Keep dust out between a motor's cast rear housing and its thin sheet cover, at up to 110 °C; 8,000 seals a year. Measured from the motor's axis, the housing's rim runs from 65.3 to at least 69.6 mm on its four flats, and from 63.3 to 67.4 mm on the four diagonals between them. Eight cover screws at (±63, ±28) and (±28, ±63) stand in bosses of 5.2 mm radius. Round each screw a metal pad, 3.1 mm in radius on its inner side and running out to the housing's edge, rises 1 mm and carries the cover, so the gap is 1 mm everywhere. The cover has a sunk ring that ends at about 61.5 mm radius and dips into the housing. The cover is 1.5 mm steel and must not bow between screws.

A thin cover on eight screws cannot press a hard gasket evenly, so the seal is soft closed-cell silicone sponge, which also stands the heat. At 1.5 mm thick it is squeezed by a third in the 1 mm gap, and the metal pads stop the screws from crushing it. It is flat, so a steel-rule die cuts it from sheet.

The outline follows the rim on the flats and diagonals and turns inward round each pad with 0.2 mm of play. The seal therefore passes inside the screws, and their holes need no sealing of their own. The narrowest contact is there, between pad and boss edge: 5.2 - 3.3 = 1.9 mm.

The inside is a plain circle of 124.6 mm. It stops about where the cover begins to dip into its sunk ring, and keeps the sponge wider than the rim, which makes it easier to handle and lay in place.

CAD program (build123d, mm):

```python
"""Cover gasket."""

import math
from build123d import *

FRAME = 143.5
HALF = FRAME / 2
TIE_ACROSS = 41
GASKET_T = 1.5
STOP_R, STOP_PLAY = 3.1, 0.2  # pads under the screws set the 1 mm gap and earth the cover
HOUSING_L = 34.5
HOUSING_TAPER = 3.5
DIAGONAL, LOBE, LOBE_R = 69.5, 35.5, 7
COVER_SCREW_ACROSS = 28
COVER_SCREW_OUT = 63
COVER_GASKET_BORE_D = 124.6


def tan(degrees):
    return math.tan(math.radians(degrees))


def twofold(half):
    """The corners (x, y, ...) of the right half, and their mirror image."""
    return [*half, *[(-x, y, *rest) for x, y, *rest in reversed(half)]]


def fourfold(quarter):
    """The corners of the first quadrant, mirrored all round."""
    upper = twofold(quarter)
    return [*upper, *[(x, -y, *rest) for x, y, *rest in reversed(upper)]]


def eightfold(eighth):
    """The same, for corners that are also mirrored about the diagonal."""
    return fourfold([*eighth, *[(y, x, *rest) for x, y, *rest in reversed(eighth)]])


def outline(corners):
    """A closed sketch through corners (x, y) or (x, y, radius)."""
    with BuildSketch() as sketch:
        Polygon(*[corner[:2] for corner in corners], align=None)
        for x, y, *radius in corners:
            if radius and radius[0]:
                fillet(sketch.vertices().sort_by_distance((x, y, 0))[0], radius[0])
    return sketch.sketch


def lobed_octagon(z):
    """The rear housing's outline at z: eight lobes for the cover screws, joined by flats and diagonals."""
    less = z * tan(HOUSING_TAPER)
    side, lobe, diagonal = HALF - less, LOBE - less, (DIAGONAL - less) * math.sqrt(2)
    return eightfold([(side, lobe, LOBE_R - less), (diagonal - lobe, lobe, 1 + less)])


def between_stops(play):
    """All of the cover face but the corners of its lobes"""
    r = STOP_R + play
    x, y = COVER_SCREW_OUT - r, COVER_SCREW_ACROSS - r
    return eightfold([(HALF, y), (x, y, r), (x, TIE_ACROSS)])


def cover_gasket_outline():
    """It passes inside the screws and their stops"""
    (side, _, _), (x1, y1, _), *_ = lobed_octagon(HOUSING_L)
    (_, y), (x, _, r), *_ = between_stops(STOP_PLAY)
    return eightfold([(side, y, 0.5), (x, y, r), (x, x1 + y1 - x, 0.5)])


with BuildPart() as gasket:
    extrude(outline(cover_gasket_outline()), GASKET_T, dir=(0, 0, 1))
    Hole(COVER_GASKET_BORE_D / 2)

result = gasket.part
```
